Hinge pin for a plastic link track, 106,000 a year.

Measure from the track's outboard edge. The track is 40 mm wide. One link has five knuckles with 1.6 mm holes, held to plus or minus 0.035 mm; its outermost knuckle is 3.66 mm long from the datum. The next link's four knuckles sit between them, with 1.75 mm holes, and must turn freely on the pin. Both links are acetal.

The pin goes in from the outboard side. It has to stay tight in the five-knuckle link for good: a robot wall stands 7 mm beyond the inboard edge, and a creeping pin would foul it. A technician should still be able to drive it out with a punch. The track pulls with 16 N at most. There is no lubrication, and floors are dry but dusty.

A plain 1.68 mm pin would hold in the 1.6 mm holes and turn in the 1.75 mm ones, but it would have to be forced through all five tight knuckles. With two diameters only the outermost knuckle grips, so the pin is easier to drive in and out. I cut it from 304 wire and upset neck and head cold, which suits this quantity and wastes almost no metal. Stainless steel won't rust in an unlubricated hinge.

The shank is 1.5 mm, so it has 0.25 mm of play in the running holes and slips through the 1.6 mm ones. Even one cross-section carries 16 N at only 9 MPa.

The neck is diamond-knurled to 1.68 mm, plus or minus 0.015, over its first 3 mm. Against the hole's tolerance that always leaves 0.03 to 0.13 mm of interference. It ends inside the outermost knuckle. A groove, 1.45 mm in diameter, lets the acetal close in and stops creep.

A head, 2.6 mm across and 0.5 mm thick, sets the depth; the tapered tip ends flush with the inboard edge.

The part in CadQuery (millimetres):

```python
"""Track pin. The knurled and grooved neck holds in the outer knuckle of its own link, whose other four locate the shank; the next link turns on it."""

import cadquery as cq

LINK_W = 40
PIN_D = 1.5
PIN_SEAT = 1.6
PIN_NECK, PIN_NECK_L = PIN_SEAT + 0.08, 3  # over the points of a diamond knurl 0.1 deep, which bite into the knuckle
PIN_GROOVE, PIN_GROOVE_AT = 1.45, (1.7, 2.5)  # the knuckle closes in here, so that the pin can't walk out
PIN_HEAD, PIN_HEAD_H = 2.6, 0.5


def pin_profile():
    """Radius and height, from the tip to the head, whose underside is at z = 0."""
    cone = PIN_NECK_L + 0.5
    return [(0, -LINK_W), (PIN_D / 2 - 0.2, -LINK_W), (PIN_D / 2, -LINK_W + 0.4), (PIN_D / 2, -cone), (PIN_NECK / 2, -PIN_NECK_L),
            (PIN_NECK / 2, -PIN_GROOVE_AT[1]), (PIN_GROOVE / 2, -PIN_GROOVE_AT[1]),
            (PIN_GROOVE / 2, -PIN_GROOVE_AT[0]), (PIN_NECK / 2, -PIN_GROOVE_AT[0]), (PIN_NECK / 2, 0),
            (PIN_HEAD / 2, 0), (PIN_HEAD / 2, PIN_HEAD_H - 0.2), (PIN_HEAD / 2 - 0.2, PIN_HEAD_H), (0, PIN_HEAD_H)]


result = cq.Workplane("XZ").polyline(pin_profile()).close().revolve(360, (0, 0, 0), (0, 1, 0))
```
